- Ties the lower end of a lifting actuator to the steel bracket round it, so that the actuator is held at both ends.
- Datum: the rod's axis, at the actuator's lower face.
- The bracket is a U, 80.4 mm wide inside, with its back 51 mm from the axis and 4 mm inner bend radii. The part is permanently joined to it.
- Actuator: three M6 threads on a 65 mm circle, one toward the back and two at the sides.
- The 50 mm rod enters from the U's open side during assembly and then slides up and down.
- Two 7 mm cables run down along the U's back.
- Load: 3.3 kN across the U and 3.3 kN in and out of it, at once and reversing.
- 600 a year.

The load lies in the plate's own plane, so 3 mm of S355 is enough: shared by three M6 screws, the resultant of 4.7 kN gives about 87 MPa of bearing pressure. The plate is laser-cut and welded into the U, with which it is then powder-coated.

At 80.2 mm wide it drops between the sides with 0.1 mm each way for the weld. Its back corners are rounded to 4.5 mm, to clear the bends.

A round hole for the rod would force the actuator in lengthwise. I cut a 52 mm wide slot that is open at the front, so the actuator slides in sideways and the rod keeps 1 mm all round. A notch 48 mm wide and 12 mm deep at the back lets the cables through. Between slot and screw holes 3.2 mm of steel remains.

The model, in build123d:

```python
"""Wiper plate. Z = 0 is the actuator's lower face, and Z points down. Y points to the bracket's web. It is open on the other side, where the rod comes in."""

import math
from collections import namedtuple
from itertools import groupby
from types import SimpleNamespace
from build123d import *

Z = Vector(0, 0, 1)
SIDES = (1, -1)
TO_ZERO = (Align.CENTER, Align.CENTER, Align.MAX)


def corners(a, b):
    return [(s * a, t * b) for s in SIDES for t in SIDES]


CLEAR = {3: 3.4, 4: 4.5, 5: 5.5, 6: 6.6, 8: 9, 10: 11, 16: 16.5}
BENT_PLAY = 0.4
GRID = 40
SURGE = 125
HEAVE = 150
TRACK = 345
STEEL_T, STEEL_R = 4, 4  # bent brackets: thickness, inner radius
BEARING_W = 20
RING_L = 14
NUT_FLANGE_T = 10
SLIDER_T = 14
BUFFER_L = 12
END_WALL = 8
LIFT = SimpleNamespace(
    name="Lift", stroke=HEAVE, out=0, mount_l=14, bush_l=20, nose=0.5, square=80, block=84, neck=84, od=75, bore=60, barrel=262, cap=17,
    mounts=[(y, z) for y in (23, -23) for z in (16, 71)], mount_d=8, motor_d=6, keyhole=(10, 17), pilot=70, circle=90, shaft=19, shaft_l=35, chamber=46,
    bearing=92, coupling_d=40, hub=25, jaws=16, clamp=(5, 12, 14.5, 4.5), slider=0, piston=28, piston_d=59.2, rod=50, rod_bore=40, rod_thread=42, rod_l=200,
    plug=4, bush=55, wiper=56, buffer=(58, 12), nut_screw=25)
RAM = SimpleNamespace(
    name="Ram", stroke=2 * SURGE, out=SURGE, mount_l=13, bush_l=15, nose=3, square=62, block=70, neck=88, od=60, bore=49, barrel=344, thread=55, cap=12,
    mounts=[(y, z) for y in (16, -16) for z in (15, 55)], mount_d=6, motor_d=5, keyhole=(7, 11), pilot=50, circle=70, shaft=14, shaft_l=30,
    chamber=40, bearing=74, coupling_d=30, hub=14, jaws=14, clamp=(4, 10, 11, 3.5), slider=SLIDER_T, piston=20, piston_d=47, rod=35, rod_bore=27, rod_thread=30,
    rod_l=286, plug=12, bush=39, wiper=43, buffer=(46, 10), nut_screw=35, play=0.6)
for a in (LIFT, RAM):
    a.clamp_d, a.clamp_l, a.clamp_x, a.clamp_y = a.clamp  # the hubs' screws: size, and where their heads bear
    a.wall = a.bearing + BEARING_W + END_WALL  # the block's end, which carries the inner buffer
    a.nut = a.wall + BUFFER_L + 1  # the nut's flange with the rod drawn in
    a.rod_at = a.nut + NUT_FLANGE_T + a.slider + a.piston
    a.plug_at = a.rod_at + a.rod_l
    a.cap_at = a.neck + a.barrel
    a.coupling_at = a.bearing - RING_L - 2 - 2 * a.hub - a.jaws
    a.motor_holes = corners(a.circle / 2 * math.sin(math.radians(45)), a.circle / 2 * math.cos(math.radians(45)))
WIPER_PLATE_T, WIPER_PLATE_REACH, WIPER_CIRCLE = 3, 10, 65  # the plate closes the lift bracket's lower end, and the cap is screwed to it
WIPER_NOTCH = (48, 39, 5)  # for the motor's cables, which come down along the web: width, distance from the rod's axis, corners
WIPER_SCREWS = [(WIPER_CIRCLE / 2, 0), (0, WIPER_CIRCLE / 2), (-WIPER_CIRCLE / 2, 0)]
BEAM_IN = 250
BEAM_OUT = BEAM_IN + GRID
Bore = namedtuple("Bore", "at out d depth through tap thread sink flat", defaults=(False, 0, 0, 0, False))


def clear(at, out, d, depth, sink=0):
    """A through hole from a point on the face that looks along out."""
    return Bore(Vector(at), out, d, depth, through=True, sink=sink)


def spot(at, z=Z, x=None):
    return Plane(origin=at, z_dir=z, x_dir=x).location


def drill(bores):
    """Cuts the holes into the part that is being built."""
    for (d, depth, _, tap, thread, sink, _), same in groupby(bores, key=lambda b: b[2:]):
        same = list(same)
        for across, deep in [(d, depth)] + [(tap, thread)] * bool(tap):
            with Locations(*[spot(b.at - b.out * deep / 2, b.out) for b in same]):
                Hole(across / 2, deep / 2)
        if sink:
            with Locations(*[spot(b.at, b.out) for b in same]):
                Cone(d / 2, sink / 2, (sink - d) / 2, align=TO_ZERO, mode=Mode.SUBTRACT)


def outline(points, plane=Plane.XY):
    """A polygon; a third number rounds that corner."""
    area = sum(p[0] * q[1] - q[0] * p[1] for p, q in zip(points, [*points[1:], points[0]]))
    with BuildSketch(plane) as sketch:
        Polygon(*[p[:2] for p in points[::1 if area > 0 else -1]], align=None)
        for x, y, *radius in points:
            if any(radius):
                fillet(sketch.vertices().sort_by_distance((x, y, 0))[0], radius[0])
    return sketch.sketch


def mirrored(points):
    """Half an outline, completed across its second axis."""
    return [*points, *[(-p[0], *p[1:]) for p in points[::-1] if p[0]]]


WIPER_PLATE_BORES = [clear((x, y, WIPER_PLATE_T), Z, CLEAR[6], WIPER_PLATE_T) for x, y in WIPER_SCREWS]

half, web, room = LIFT.square / 2 + BENT_PLAY / 4, TRACK - BEAM_OUT - STEEL_T, LIFT.rod + 2
width, floor, r = WIPER_NOTCH
with BuildPart() as part:
    with BuildSketch():
        add(outline(mirrored([(half, -WIPER_PLATE_REACH, 3), (half, web, STEEL_R + 0.5), (width / 2, web), (width / 2, floor, r)])))
        with Locations((0, -room / 2)):
            SlotCenterToCenter(room, room, rotation=90, mode=Mode.SUBTRACT)
    extrude(amount=WIPER_PLATE_T)
    drill(WIPER_PLATE_BORES)

result = part.part
```
